The last joint of a robot hand's little finger is made to bend by a pair of links from the knuckle.

- Each link joins two hardened 2 mm pins, 25.45 mm apart and parallel.
- The pins turn in the neighbouring parts, so they must sit fast in the links.
- A spacer on each pin holds the two links 4 mm apart. Both run in slots 5.75 mm wide at the knuckle and at the fingertip.
- When the finger is folded by hand, 3.5 mm sleeves on its drive pin come beside the links, with their centre 3.4 mm from the line through the links' pins.
- The worst load is a pull of 225 N, shared by the pair.
- Play at the pins shows up as a loose fingertip, and a wrong spacing of the holes as a crooked one, so both matter.
- 1,000 a year, for dry indoor use.

The slots leave (5.75 - 4) / 2 = 0.875 mm for each link. I take 0.8 mm strip, which keeps 0.075 mm free on each side.

The holes are reamed to 1.98 mm, so the 2 mm pins press in and turn only in the neighbouring parts. Round each hole the eye has a 1.9 mm radius. With 113 N a link, the metal beside the hole sees 113 / (1.82 x 0.8 mm) = 78 MPa. Between the eyes the link narrows to 2.6 mm, where the stress is 54 MPa, so the narrowing costs no strength. It keeps the link 3.4 - 1.75 - 1.3 = 0.35 mm clear of the drive pin's sleeves, which a link as wide as its eyes would strike.

Hard-rolled 301 stainless holds the press fit in such thin metal and needs no coating. Outline and holes are laser-cut together, which sets the spacing, and reaming afterwards gives the holes their size.

CAD program (build123d, mm):

```python
"""Little coupling link."""

import math
from collections import namedtuple
from build123d import *

Finger = namedtuple("Finger", "name knuckle lean length curl coils")  # coils: of its spring
FINGERS = [Finger("index", (-27.6, -0.3, 108.6), -2, 31, 0, 34), Finger("middle", (-8.3, -2.3, 112), 0, 35.2, 3, 39),
           Finger("ring", (10.6, -0.3, 108.6), 3, 31, 0, 34), Finger("little", (29.5, -0.3, 105.2), 5, 27.5, 0, 30)]
INDEX, MIDDLE, RING, LITTLE = FINGERS
PIN_D = 2
PIN_PRESS = 0.02
ANCHOR = (-3.4, 6.1)
TIP_LUG = (6.6, 2)
LINK_T = 0.8
EYE_R = 1.9
PITCH = {1.6: 0.35, 2: 0.4, 2.5: 0.45, 3: 0.5, 4: 0.7, 8: 1}


def band(circles):
    """An outline that runs anticlockwise round circles (u, v, r); a negative r is a hollow, 0 a sharp corner."""
    circles = [(*c, 0)[:3] for c in circles]
    pairs = list(zip(circles, circles[1:] + circles[:1]))
    outward = [math.atan2(b[1] - a[1], b[0] - a[0]) - math.acos((a[2] - b[2]) / math.dist(a[:2], b[:2])) for a, b in pairs]
    on = lambda c, t: (c[0] + c[2] * math.cos(t), c[1] + c[2] * math.sin(t))
    edges = []
    for (a, b), t, t_next in zip(pairs, outward, outward[1:] + outward[:1]):
        edges.append(Edge.make_line(on(a, t), on(b, t)))
        if b[2]:
            sweep = (t_next - t) % math.tau - math.tau * (b[2] < 0)
            edges.append(Edge.make_three_point_arc(on(b, t), on(b, t + sweep / 2), on(b, t_next)))
    return Face(Wire(edges))


def outline(corners):
    """An outline through corners (u, v), or (u, v, r) where they are rounded."""
    if sum(a[0] * b[1] - b[0] * a[1] for a, b in zip(corners, corners[1:] + corners[:1])) < 0:
        corners = corners[::-1]
    circles = []
    for before, here, after in zip(corners[-1:] + corners[:-1], corners, corners[1:] + corners[:1]):
        r, at = (*here, 0)[2], Vector(*here[:2])
        back, on = (Vector(*before[:2]) - at).normalized(), (Vector(*after[:2]) - at).normalized()
        centre = at + (back + on).normalized() * (r / math.sin(math.acos(back.dot(on)) / 2)) if r else at
        circles.append((centre.X, centre.Y, math.copysign(r, on.cross(back).Z)))
    return band(circles)


def upright(plan, z0, z1, mode=Mode.ADD):
    extrude(Plane.XY.offset(z0) * plan, z1 - z0, dir=(0, 0, 1), mode=mode)


def spun(corners, at=(0, 0, 0), way=(0, 0, 1)):
    """A round solid from its half section (radius, distance along the axis)."""
    return Plane(at, z_dir=way).location * Solid.revolve(Plane.XZ * outline(corners), 360, Axis.Z)


def turned_by(point, degrees):
    """A point (y, z) after its link has bent toward the palm."""
    c, s = math.cos(math.radians(degrees)), math.sin(math.radians(degrees))
    return (point[0] * c + point[1] * s, point[1] * c - point[0] * s)


def plus(a, b):
    return tuple(p + q for p, q in zip(a, b))


Hole = namedtuple("Hole", "kind at way d depth lead blind", defaults=(0, False))


def make_holes(holes):
    for h in holes:
        r = h.d / 2
        corners = [(0, 0), (r + h.lead, 0), (r, h.lead), (r, h.depth)] if h.lead else [(0, 0), (r, 0), (r, h.depth)]
        if h.kind == "tap" and h.blind:
            core, floor = (h.d - PITCH[h.d]) / 2, h.depth + 2 * PITCH[h.d]
            corners += [(core, h.depth), (core, floor), (0, floor + core * math.tan(math.radians(31)))]
        else:
            corners += [(0, h.depth)]
        add(spun(corners, h.at, h.way), mode=Mode.SUBTRACT)


def tip_lug(f):
    return plus((0, f.length), turned_by(TIP_LUG, f.curl))


length = math.dist(ANCHOR, tip_lug(LITTLE))
t = LINK_T
holes = (PIN_D - PIN_PRESS,) * 2
eyes = (EYE_R, EYE_R)
waist = 1.3

near, far = (0, 0, eyes[0]), (length, 0, eyes[1])
with BuildPart() as part:
    if length > 12:
        upright(band([near, (3.6, -waist - 4, -4), (length - 3.6, -waist - 4, -4), far, (length - 3.6, waist + 4, -4), (3.6, waist + 4, -4)]), 0, t)
    else:
        upright(band([near, far]), 0, t)
    make_holes(Hole("ream", (x, 0, t), (0, 0, -1), d, t) for x, d in zip((0, length), holes))

result = part.part
```
